A child turns this knob on the left of a toy snail's shell to tilt a small solar panel inside. Distances run along the tilt axis from the shell's mid-plane, left positive, in mm.

- Shell: recess 26.6 across with its floor at 12; a collar in it reaches 13.8 across and up to 14.2. The opening is 5.5 square, from 12 down to 9.
- Panel carrier: a lug from 3 to −3. Its hole is 4.9 across with two flats 3.9 apart at the left face, and narrows by 1 degree a side. The knob must turn it without slack.
- Opposite cap: a fixed round socket, 3.55 across, from −3 to −6.2.
- The panel must stay where it is set. Its weight gives about 0.2 N mm.
- The carrier takes any pull on the knob.
- Pushed in by hand from the left. 100,000 a year.

Knob, drive and brake can be one ABS moulding, because the post already reaches the fixed socket opposite.

The dome is 26.2 mm across and 3.6 mm high, hollow, and clears the collar by 0.4 mm. The post has a shoulder at 3 mm. Beyond it, two flats 3.8 mm apart follow the lug's taper with 0.1 mm of room, and four crush ribs on the flats take up the slack.

The last 3 mm is the brake. It measures 3.8 mm across the jaws, and the socket squeezes it to 3.55 mm. A slit 1.1 mm wide and 8.7 mm long runs back almost to the shoulder, so the jaws are long enough to spring instead of cracking. The holding friction still needs a test.

A 2.1 mm bore runs up the post. From the shoulder to the dome it thins the wall to between 1.5 and 1.9 mm, so that the post cools more nearly with the 1.2 mm dome. The bore ends level with the dome's underside, which leaves 1.2 mm over it. If it stopped 1.2 mm short of that, the solid end would be 2.4 mm thick, twice the dome's wall, and could leave a sink mark on the knob's face. The post's wall is still thicker than the dome, so a faint ring can show where they meet; the first mouldings must be checked for it.

The part in CadQuery (millimetres):

```python
"""Round cap. The left cap is the knob that tilts the panel. Its post ends in a fork, which the opposite cap's socket squeezes into a friction spring.
Z = 0 is the dome's rim, 12.2 mm left of the shell's mid-plane; +Z points left, and the post runs toward -Z."""

import math
import cadquery as cq

WALL = 1.2
DRAFT = 1.0
LEAD_IN = 0.3
SLOPE = math.tan(math.radians(DRAFT))
SLIP = 0.1
PLAY = 0.2
END_PLAY = 0.1
CRUSH = 0.2
CREST_H = 0.4
CREST_RAMP = 0.6
CREST_FLANK = 0.6
RECESS_Z = 12.0
COLLAR_D = 10.4
CAP_D, CAP_H, CAP_CROWN, CAP_EDGE_R = 26.2, 2.9, 0.7, 1.6
CAP_POST_D, CAP_BORE = 4.9, 2.1
FORK_D = 3.5
FORK_L = 3.0
FORK_SPREAD = 0.3
FORK_SLIT_W = 1.1
FORK_SLIT_L = 8.7
LUG_FLATS = 3.9
LUG_RIB_AT = 1.0
LUG_RIB_L = 2.4
LUG_W = 6.0


def boss(d, root, tip):
    """A round boss along Z, d across at its tip, drafted toward its root."""
    return (
        cq.Workplane("XZ")
        .polyline([(0, tip), (d / 2, tip), (d / 2 + abs(root - tip) * SLOPE, root), (0, root)])
        .close()
        .revolve(360, (0, 0, 0), (0, 1, 0))
    )


def crush_ribs(crests, root, tip):
    """Pointed ribs along Z, ramped at the tip, that pressing flattens; each crest has a place and the angle that it faces."""
    knee = tip - math.copysign(CREST_RAMP, tip - root)
    sections = [
        cq.Wire.makePolygon(
            [
                cq.Vector(height - CREST_H, 0, level),
                cq.Vector(-CREST_H, CREST_FLANK * height, level),
                cq.Vector(-CREST_H, -CREST_FLANK * height, level),
            ],
            close=True,
        )
        for level, height in ((root, CREST_H + abs(knee - root) * SLOPE), (knee, CREST_H), (tip, CREST_H / 8))
    ]
    one = cq.Solid.makeLoft(sections, True)
    return [one.moved(cq.Location(cq.Vector(x, y, 0), cq.Vector(0, 0, 1), angle)) for (x, y), angle in crests]


def cap_skin(inset, floor=0.0):
    """A shallow dome with a rounded edge, inset under the outside; the middle of the crown is flat."""
    edge, crown = (CAP_D / 2 - inset - 0.1, CAP_H - inset), (COLLAR_D / 2, CAP_H + CAP_CROWN - inset)
    outline = (
        cq.Workplane("XY")
        .moveTo(0, crown[1])
        .lineTo(*crown)
        .tangentArcPoint(edge, relative=False)
        .lineTo(CAP_D / 2 - inset, floor)
        .lineTo(0, floor)
        .close()
    )
    profile = (
        cq.Sketch()
        .face(outline.val())
        .vertices(cq.selectors.NearestToPointSelector((edge[0], edge[1], 0)))
        .fillet(CAP_EDGE_R - inset)
    )
    return cq.Workplane("XZ").placeSketch(profile).revolve(360, (0, 0, 0), (0, 1, 0))


CAP_ROOF, ROUND_CAP_Z = CAP_H + CAP_CROWN - WALL, RECESS_Z + PLAY


def lug_seat(less, top):
    """The round post's drafted end with the two flats that turn the carrier."""
    flats = (
        cq.Workplane("XY", origin=(0, 0, top))
        .rect(2 * CAP_POST_D, LUG_FLATS - less)
        .extrude(-LUG_W, taper=DRAFT)
    )
    return (
        cq.Workplane("XY", origin=(0, 0, top))
        .circle((CAP_POST_D - less) / 2)
        .extrude(-LUG_W, taper=DRAFT)
        .intersect(flats)
    )


shoulder = LUG_W / 2 - ROUND_CAP_Z
tip = shoulder - LUG_W - FORK_L
crests = [((x * LUG_RIB_AT, y * (LUG_FLATS + CRUSH) / 2), 90 * y) for x in (1, -1) for y in (1, -1)]

cap = (
    cap_skin(0)
    .cut(cap_skin(WALL, -END_PLAY))
    .union(boss(CAP_POST_D + 0.1, CAP_ROOF + 0.2, shoulder))
    .union(lug_seat(SLIP, shoulder))
)
for rib in crush_ribs(crests, shoulder, shoulder - LUG_RIB_L):
    cap = cap.union(cq.Workplane(obj=rib))

fork = (
    cq.Workplane("XY", origin=(0, 0, tip))
    .slot2D(FORK_D + FORK_SPREAD, FORK_D)
    .extrude(FORK_L)
    .faces("<Z")
    .edges()
    .chamfer(LEAD_IN)
)
# up to the dome's underside, so that the crown is no thicker over the post
bore = cq.Workplane("XY", origin=(0, 0, tip)).circle(CAP_BORE / 2).extrude(CAP_ROOF - tip, taper=0.6)
slit = (
    cq.Workplane("XY", origin=(0, 0, tip))
    .rect(FORK_SLIT_W, CAP_POST_D + 1)
    .extrude(FORK_SLIT_L, taper=0.6)
)

result = cap.union(fork).cut(bore).cut(slit)
```
